A rotary DC switch sits in a pocket in the left side of an inverter. We want a plate behind its handle that shows which way is on and which is off, readable after 15 years of sun and rain.

All sizes are in mm from the switch's axis on the pocket's floor. The switch's M16 bush comes through the floor, and a panel nut, 20 across flats, clamps the plate against it. The handle's hub is 35 in diameter and turns 1.5 above the floor. The grip's short end stands 18.5 above the floor at 12 from the axis. The handle's short end points straight up when the switch is on, and a quarter turn toward the wall when it is off.

The floor is flat for 41 up and down, 31 toward the front and 39 toward the wall. It is painted mid-grey. The plate carries no load but the nut's clamping. 60,000 a year.

Printed marks would fade or rub off within 15 years, so I cut them right through the plate. The plate is coated dark, and the grey floor shows in the marks.

It is 5052-H32 aluminium, pierced and blanked in one stroke. At 1 mm thick it leaves 0.5 mm under the turning hub.

The mark for on is an I, 8 long and 2 wide, and the mark for off an O, 8 across outside and 4 inside. Two like slots would not tell on from off, and someone could take a live switch for an open one. Two bridges, 1.5 wide, hold the O's middle.

The I is straight up and the O a quarter turn toward the wall, both centred 32 from the axis. Their inner ends lie 28 from the axis, so the handle's short end, 18.5 high at 12, hides no part of them up to 40° from square. Seen from farther round toward the front, it hides more and more of the O when it points there, and all of it from about 52°. From above, the pocket's upper side begins to hide the top of the I past about 30°; half of it still shows at 40°.

The plate is 80 high, which keeps it 1 mm inside the flat floor at either end. It is 61 wide and reaches 23 toward the front and 38 toward the wall, where the floor is flat for 39. That leaves 2 mm of metal outside the O. The 16.5 hole passes the M16 bush, and the nut, 20 across flats, covers it and holds the plate.

The model, in CadQuery:

```python
"""Switch plate, lying on its back: x points up and y toward the wall."""

import cadquery as cq

PLATE_HIGH, PLATE_WIDE, PLATE_THICK, PLATE_CORNER = 80, 61, 1, 5
PLATE_Y = 7.5  # the plate's middle: it reaches 23 toward the front and 38 toward the wall
MARK_AT, MARK_LONG, MARK_WIDE = 32, 8, 2  # the I for on and the O for off
BRIDGE = 1.5  # two of them hold the O's middle
BUSH_HOLE = 16.5

ring = (
    cq.Workplane("XY", origin=(0, MARK_AT, 0))
    .circle(MARK_LONG / 2)
    .circle(MARK_LONG / 2 - MARK_WIDE)
    .extrude(PLATE_THICK)
)
bridges = cq.Workplane("XY", origin=(0, MARK_AT, 0)).box(2 * MARK_LONG, BRIDGE, PLATE_THICK, centered=(True, True, False))

plate = (
    cq.Workplane("XY", origin=(0, PLATE_Y, 0))
    .box(PLATE_HIGH, PLATE_WIDE, PLATE_THICK, centered=(True, True, False))
    .edges("|Z")
    .fillet(PLATE_CORNER)
    .faces(">Z")
    .workplane(origin=(0, 0, 0))
    .hole(BUSH_HOLE)
    .pushPoints([(MARK_AT, 0)])
    .slot2D(MARK_LONG, MARK_WIDE)  # the I
    .cutThruAll()
    .cut(ring.cut(bridges))  # the O
)

result = plate
```
